This is the outboard length of a folding drone arm: it carries a motor pod and swings with it when the aircraft is packed. All distances are from the aircraft's centre. The hinge has a 30.1 mm seat from its floor at 383 mm to its mouth at 428 mm, with 3.3 mm holes in both sides at 393 and 406 mm; the pod clamps a 30 mm diameter from 642 to 688 mm and has a 5 mm peg above and below at 665 mm, each standing 1.8 mm into the clamp's bore. The rotor, at 730 mm, lifts with up to 105 N and must stand parallel to the vertical hinge pin, its supply wires run inside, the surroundings are wet with farm chemicals, and the yearly need is 12,000.

Both neighbours set the outside at 30 mm, so the wall and the material are what I choose. A 1 mm wall in 7075-T6 has a section modulus of 639 mm³. At the hinge's mouth the lift makes 105 × 0.302 = 31.7 N m, or 50 MPa. The bend from there to the rotor is about 1.4 mm, which I accept for a light arm.

The tube is drawn, sawn to 305 mm and anodised. The 3.3 mm rivet holes lie in its sides, near the neutral plane of the lift, so they cost little strength. The 5 mm peg holes lie above and below, where bending stress is highest, but only 65 mm from the rotor, where the moment has fallen to 6.8 N m.

One jig drills both ends in one clamping. That sets the peg holes square to the rivet holes, and so the rotor parallel to the hinge pin.

The model, in CadQuery:

```python
"""Outer arm."""

import cadquery as cq

ROTOR_R = 730  # half the wheelbase
HINGE_R = 341
OUTER_D, OUTER_WALL = 30, 1
TIP_SEAT = 42
TIP_RIVETS = (52, 65)
TIP_RIVET_HOLE = 3.3
POD_SEAT = -42
PEG_X = -65
PEG_D = 5

OUTER_SPAN = (HINGE_R + TIP_SEAT, ROTOR_R + POD_SEAT)

tube = (
    cq.Workplane("YZ", origin=(OUTER_SPAN[0], 0, 0))
    .circle(OUTER_D / 2)
    .circle(OUTER_D / 2 - OUTER_WALL)
    .extrude(OUTER_SPAN[1] - OUTER_SPAN[0])
)

rivet_holes = (
    cq.Workplane("XZ")
    .pushPoints([(HINGE_R + x, 0) for x in TIP_RIVETS])
    .circle(TIP_RIVET_HOLE / 2)
    .extrude(OUTER_D, both=True)
)

peg_hole = (
    cq.Workplane("XY")
    .center(ROTOR_R + PEG_X, 0)
    .circle(PEG_D / 2)
    .extrude(OUTER_D, both=True)
)

result = tube.cut(rivet_holes).cut(peg_hole)
```
